This part carries a servo motor's torque into a reducer. All distances run forward from the shoulder of the motor shaft.

The shaft is 22 x 40, with a 6 x 6 x 36 key and an M6 thread in its end. The part must drive three gears spaced 120° apart on 42 mm centres. They have 36 teeth, module 1.75, 20°, profile shift -0.5, teeth thinned by 0.05, and lie from 97 to 104. The ratio is 3:1.

It slides in from behind, together with the motor, through a 35 mm bore from 30 to 50.5. From 52 to 75 orbiting discs leave 32 mm free, and from 76.5 to 95 the bore is 35 again. There is no bearing inside; the motor shaft carries it. Torque is 8.1 N m at 1,815 rpm, about 40 in a crash, in grease. Yearly need: 6,000.

Twelve teeth give the 3:1 ratio. A profile shift of +0.5 matches the gears' -0.5 on the 42 mm centres and strengthens the small teeth. They are 10 wide against the gears' 7, so a pinion that sits up to 3 mm too far forward still covers them. The tips are trimmed to 25.9, for a land that won't chip.

The body is turned from 16MnCr5 bar, hobbed, and its teeth carburised. An 18 mm neck behind the teeth lets the hob run out. A 28 mm shank passes the discs with 2 mm to spare all round, and a 34 mm boss, 48 long, grips the shaft and ends inside the first bore.

The bore is 42 deep, so the mouth meets the shaft's shoulder before the shaft bottoms. The keyway runs into a wider chip room for the broach. A 6.6 mm hole through the front takes an M6 bolt that draws the pinion onto the shaft.

The part in build123d (millimetres):

```python
"""Input pinion."""

from math import acos, cos, degrees, pi, radians, sin, tan
from build123d import *

EDGE, LEAD_IN = 0.5, 1.0                            # chamfers
NECK_FILLET = 1.0
MODULE, PRESSURE_ANGLE, BACKLASH = 1.75, 20, 0.05
PINION_TEETH, PINION_SHIFT, PINION_W = 12, 0.5, 10
TIP_CUT = 0.1                                       # modules off the pinion's tips, for a land that won't chip
PINION_D = MODULE * (PINION_TEETH + 2 + 2 * PINION_SHIFT - 2 * TIP_CUT)
PINION_L, NECK_D, NECK_L, TAPER_L, SHANK_D, BOSS_D, BOSS_L = 104, 18, 15, 8, 28, 34, 48
MOTOR_BORE, MOTOR_DEEP, DRAW_HOLE = 22, 42, 6.6
KEY_W, KEY_TO, CHIP_ROOM_D, CHIP_ROOM_W = 6, 13.8, 28.5, 4
KEY_L = MOTOR_DEEP - CHIP_ROOM_W


def polar(r, angle):
    return r * cos(radians(angle)), r * sin(radians(angle))


def half_section(*corners):
    """The section of a round piece through corners (diameter, z) or (diameter, z, chamfer)."""
    with BuildSketch(Plane.XZ) as section:
        with BuildLine():
            Polyline([(d / 2, z) for d, z, *_ in corners], close=True)
        make_face()
        for d, z, *size in corners:
            if size:
                chamfer(section.vertices().sort_by_distance((d / 2, z, 0))[0], size[0])
    return section.sketch


def circles(part, d):
    return part.edges().filter_by(GeomType.CIRCLE).filter_by(lambda edge: abs(2 * edge.radius - d) < 0.01).sort_by(Axis.Z)


def involute_outline(module, teeth, shift, backlash, tip_d, root_d=None):
    """Involute teeth with rounded roots, the first on +x."""
    angle = radians(PRESSURE_ANGLE)
    base, tip = module * teeth / 2 * cos(angle), tip_d / 2
    root = root_d / 2 if root_d else module * (teeth / 2 - 1.25 + shift)
    at_base = (pi / 2 + 2 * shift * tan(angle) - backlash / module) / teeth + tan(angle) - angle
    foot = max(base, root)
    radii = [foot + (tip - foot) * (k / 5) ** 1.5 for k in range(6)]
    halves = [degrees(at_base - tan(acos(base / r)) + acos(base / r)) for r in radii]
    step, at_root = 360 / teeth, halves[0] + degrees((foot - root) / 2 / root)
    with BuildSketch() as outline:
        with BuildLine():
            for a in (k * step for k in range(teeth)):
                for side in (-1, 1):
                    Spline([polar(r, a + side * half) for r, half in zip(radii, halves)])
                    if root < base:
                        TangentArc(polar(base, a + side * halves[0]), polar(root, a + side * at_root), tangent=polar(-1, a + side * halves[0]))
                ThreePointArc(polar(tip, a - halves[-1]), polar(tip, a), polar(tip, a + halves[-1]))
                ThreePointArc(polar(root, a + at_root), polar(root, a + step / 2), polar(root, a + step - at_root))
        make_face()
    return outline.sketch


teeth_z = PINION_L - PINION_W
with BuildPart() as pinion:
    revolve(half_section(
        (MOTOR_BORE, 0, EDGE), (BOSS_D, 0, EDGE), (BOSS_D, BOSS_L, LEAD_IN), (SHANK_D, BOSS_L), (SHANK_D, teeth_z - NECK_L - TAPER_L),
        (NECK_D, teeth_z - NECK_L), (NECK_D, teeth_z), (PINION_D, teeth_z), (PINION_D, PINION_L, EDGE), (DRAW_HOLE, PINION_L, EDGE),
        (DRAW_HOLE, MOTOR_DEEP), (CHIP_ROOM_D, MOTOR_DEEP), (CHIP_ROOM_D, KEY_L), (MOTOR_BORE, KEY_L)), Axis.Z)
    fillet(circles(pinion, NECK_D)[-1], NECK_FILLET)
    Box(KEY_TO, KEY_W, KEY_L, align=(Align.MIN, Align.CENTER, Align.MIN), mode=Mode.SUBTRACT)
    with BuildSketch(Plane.XY.offset(teeth_z)):
        Circle(PINION_D)
        add(involute_outline(MODULE, PINION_TEETH, PINION_SHIFT, BACKLASH, PINION_D + 0.1), mode=Mode.SUBTRACT)
    extrude(amount=PINION_W, mode=Mode.SUBTRACT)

result = pinion.part
```
